This plate carries the disinfectant tank in a robot's head. Angles count from the front, anticlockwise seen from above, radii from the neck's axis.

From below:
- three posts with M5 screws, whose 2.75 mm heads lie on top of the plate: radius 44 mm, at 60, 180 and 300 degrees
- a circuit board on three M3 press-in standoffs (4.2 mm holes): radius 58, at 0, 120 and 240
- six radars, every 60 degrees from 30, at radius 140, each with two M4 screws 21 mm either side

From above:
- the tank on three M4 press-in standoffs (7.1 mm holes): radius 160, at 0, 120 and 240; its floor hangs 3 mm above the plate
- a level sensor 105 mm in front of the axis, with its lead going down

A 9 mm drain hose passes at radius 160, 200 degrees. The bowl around it has 192 mm inside radius.

Full tank and dome weigh 4 kg. A 100 N push may come 125 mm above the plate. Peroxide drips. 300 a year.

I choose a flat disc of 3 mm 5052-H32 aluminium, laser-cut, drilled and tapped. Bare aluminium stands drips of peroxide well. A metal plate also shields the board that hangs under it.

Its radius is 168 mm, which gives the tank's standoffs 8 mm from centre to edge and leaves 24 mm to the bowl.

The tank stands far outside the posts, so bending decides the thickness. A standoff takes 13 N of weight, and 12.5 N m / (1.5 x 0.16 m) = 52 N from the push. It sits 138 mm from the line between the two nearest posts. Counting only the 76 mm strip between those posts, less their holes, that is about 85 MPa, well under the sheet's yield. By the same count the weight alone bends it by about 1 mm. The tank's floor clears the posts' screw heads by only 0.25 mm, so without a support a full tank would come down on them and rub. A silicone ring 3 mm thick, 130 mm inside and 170 mm outside, therefore fills the gap and carries the floor. It is a piece of its own, cut from sheet and bonded on top of the plate about the axis, between the screw heads and the level sensor; the model below is the plate alone. Under the ring's middle, 53 mm from the line between the posts, the plate sinks by only about 0.2 mm.

M4 threads in 3 mm have four turns, plenty for radars of a few grams. The hose gets an open notch 16 mm wide in the rim, and the sensor's lead a 12 mm hole.

CAD program (OpenSCAD, mm):

```openscad
// Head plate. Carries the tank, and shields the mist board that hangs under it.

$fn = 96;

NECK_LAMPS = [0, 120, 240];
CLEAR_M5 = 5.5;
STANDOFF_D_M3 = 4.2;
STANDOFF_D_M4 = 7.1;
PORTS = [60, 180, 300];
PORT_R = 44;
HEAD_PLATE_T = 3;
TANK_R = 168;
TANK_SCREW_R = 160;
RADARS = [30:60:330];
RADAR_R = 140;
RADAR_EAR = 21;
MIST_BOARD_SCREW_R = 58;
LEVEL_AT = [0, -105];
TRAY_DRAIN_AT = 200;

// A place whose -y looks outward at that angle.
module facing(angle, radius = 0) {
    rotate(angle) translate([0, -radius]) children();
}

module circle_of(radius, angles, d) {
    for (a = angles) facing(a, radius) circle(d = d);
}

module slot(length, width) {
    hull()
        for (y = [-1, 1] * (length - width) / 2)
            translate([0, y]) circle(d = width);
}

linear_extrude(HEAD_PLATE_T)
difference() {
    circle(TANK_R, $fn = 360);
    circle_of(PORT_R, PORTS, CLEAR_M5);
    circle_of(TANK_SCREW_R, NECK_LAMPS, STANDOFF_D_M4);
    circle_of(MIST_BOARD_SCREW_R, NECK_LAMPS, STANDOFF_D_M3);
    translate(LEVEL_AT) circle(d = 12);
    for (a = RADARS, x = [-RADAR_EAR, RADAR_EAR])
        facing(a, RADAR_R) translate([x, 0]) circle(d = 4);
    facing(TRAY_DRAIN_AT, TANK_R) slot(32, 16);  // the drain hose
}

// A silicone ring, 130 x 170 x 3, is bonded on top about the axis; it keeps the tank's floor off the posts' screw heads
```
